Seen from the side or behind, our robot's head is a plain egg. We want a raised crest on the back of the crown that gives it a recognisable outline across a lobby.

The crown is painted ABS, 2.5 mm thick, and bulges roughly 110 to 123 mm from a point 1,425 mm above the floor and 6 mm ahead of the neck's axis. The head is about 250 mm wide. A raised band, 2 mm proud, crosses the crown from ear to ear and ends 5 mm ahead of the axis; leave a clear line between it and the crest. The crest belongs to the rear shell only, which comes off for service.

Total height may not pass 1,750 mm. People may pat it, so no sharp edges and nothing to grip. Indoors, 150 a year.

This part is all outline, so I choose a process that leaves the shape free: PA12, laser sintered and painted white with the head. A formed or moulded crest would need its own tool for 150 pieces.

The body is a smooth loft of ovals that narrow and move backward as they rise. At a height of 1,462 mm the oval is 212 mm wide and lies inside the head. At the top, 1,553 mm up, it is 48 mm wide and 7 mm deep. The crest thus grows out of the crown at the sides and stands about 23 mm above it at the back, without an undercut that a hand could grip.

Its underside is cut to the head's own surface with a 0.15 mm glue line. That bonds it over its whole area, with no screws through the thin shell. It doesn't place it: the crown is smooth and round, so the crest could slide or turn on the wet glue. A jig that takes the rear shell by its open rim holds the crest in place until the glue has set; the model still lacks this jig. Its front stays behind the neck's axis, clear of the band.

The crest's rim runs out to nothing. At the sides it does so at only about 20°, so the last 2 mm are thinner than 0.7 mm and sinter ragged, where people's hands pass. So once the crest is bonded, I have this rim filled with a flexible filler for plastics and sanded flush with the crown, before rear shell and crest are painted as one. That is handwork on every head, which 150 a year allow.

CAD program (CadQuery, mm):

```python
"""Head crest."""

import math
import cadquery as cq


def sin(degrees):
    return math.sin(math.radians(degrees))


def cos(degrees):
    return math.cos(math.radians(degrees))


BOND = 0.15
HEAD_HALF, HEAD_Y, HEAD_Z = 129, -6, 1425
HEAD_PROFILE = (  # radius from the head's middle at every 30 degrees, from the face over the crown; how much it is drawn in toward the ears
    (115, -0.03), (113, 0.01), (118, 0.09), (123, 0.11), (113, 0.08), (110, 0.03),
    (115, -0.06), (124, -0.1), (119, -0.06), (114, -0.04), (120, -0.05), (121, -0.06))
EAR_X = 123
EAR_Y = -10
EAR_Z = 1441
CREST_ROWS = ((1462, 106, 2, 52), (1490, 93, 4, 60), (1520, 70, 14, 59), (1543, 48, 27, 54), (1551, 35, 34, 50), (1553, 24, 39, 46))


def curvatures(rows):
    """Second derivatives of the natural cubic spline through rows, whose first column is the station."""
    out = [[0.0] * len(rows[0]) for _ in rows]
    for _ in range(30):
        for k in range(1, len(rows) - 1):
            a, b = rows[k][0] - rows[k - 1][0], rows[k + 1][0] - rows[k][0]
            out[k] = [(6 * ((q - m) / b - (m - p) / a) - a * u - b * v) / (2 * (a + b)) for p, m, q, u, v in zip(*rows[k - 1:k + 2], out[k - 1], out[k + 1])]
    return out


def between(rows, bends, station):
    """The row at any station."""
    k = min(max(sum(row[0] <= station for row in rows) - 1, 0), len(rows) - 2)
    step = rows[k + 1][0] - rows[k][0]
    b = (station - rows[k][0]) / step
    a = 1 - b
    return [a * p + b * q + ((a ** 3 - a) * u + (b ** 3 - b) * v) * step ** 2 / 6 for p, q, u, v in zip(*rows[k:k + 2], *bends[k:k + 2])][1:]


def numbered(rows, step=1, first=0):
    return tuple((first + k * step, *row) for k, row in enumerate(rows))


HEAD_RINGS = numbered(HEAD_PROFILE * 3, 30, -360)
HEAD_BENDS = curvatures(HEAD_RINGS)
CREST_RINGS = numbered(CREST_ROWS)
CREST_BENDS = curvatures(CREST_RINGS)


def oval(angle, z, half, front, back):
    return cq.Vector(half * sin(angle), (front + back) / 2 - (back - front) / 2 * cos(angle), z)


EAR_LATITUDE = math.degrees(math.asin(EAR_X / HEAD_HALF))


def head_shape(angle, latitude):
    """Rings from ear to ear."""
    radius, pinch = between(HEAD_RINGS, HEAD_BENDS, angle % 360)
    radius *= cos(latitude) * (1 - pinch * sin(2 * latitude) ** 2)
    share = (HEAD_HALF * sin(latitude) / EAR_X) ** 2
    return cq.Vector(HEAD_HALF * sin(latitude), HEAD_Y + (EAR_Y - HEAD_Y) * share - radius * cos(angle), HEAD_Z + (EAR_Z - HEAD_Z) * share + radius * sin(angle))


def crest_shape(angle, station):
    return oval(angle, *between(CREST_RINGS, CREST_BENDS, station))


def outward(shape, angle, station):
    normal = (shape(angle + 0.05, station) - shape(angle - 0.05, station)).cross(shape(angle, station + 0.005) - shape(angle, station - 0.005)).normalized()
    return normal if normal.dot(shape(angle, station) - shape(angle + 180, station)) > 0 else -normal


def beneath(shape, angle, station, depth):
    return shape(angle, station) - outward(shape, angle, station) * depth if depth else shape(angle, station)


def solve(error, guess):
    """Where error comes to nothing, near guess."""
    for _ in range(12):
        miss = error(guess)
        if abs(miss) < 1e-9:
            break
        guess -= miss * 0.001 / (error(guess + 0.001) - miss)
    return guess


def skin(shape, start, end, depth=0, rings=12, points=12, seam=0, sunk=(0, 0), span=180):
    """The solid lofted at a depth under a shape, between two stations. Its flat ends are sunk by so much."""
    def station(angle, at, inward):
        origin = shape(0, at)
        axis = (shape(120, at) - origin).cross(shape(240, at) - origin).normalized()
        axis *= math.copysign(1, axis.dot(shape(180, at + 0.01) - shape(180, at)))
        return solve(lambda s: (beneath(shape, angle, s, depth) - origin).dot(axis) - inward, at)

    step = span / points

    def ring(share):
        def point(angle):
            angle %= 360
            low, high = station(angle, start, sunk[0]), station(angle, end, -sunk[1])
            return beneath(shape, angle, low * (1 - share) + high * share, depth)

        def heading(angle):
            return (point(angle + 0.5) - point(angle - 0.5)) * step

        return cq.Wire.assembleEdges([
            cq.Edge.makeSpline([point(first + k * step) for k in range(points + 1)], tangents=[heading(first), heading(first + span)], parameters=list(range(points + 1)), scale=False)
            for first in range(seam, seam + 360, span)])

    return cq.Solid.makeLoft([ring(k / rings) for k in range(rings + 1)])


def head_skin(depth=0):
    return skin(head_shape, -EAR_LATITUDE, EAR_LATITUDE, depth, seam=75, sunk=(depth, depth))


top = len(CREST_ROWS) - 1
crest = (
    cq.Workplane(obj=skin(crest_shape, 0, top, rings=10, points=8))
    .cut(cq.Workplane(obj=head_skin(-BOND)))  # leaves a thin rim, which is filled and sanded flush after bonding
)

result = crest
```
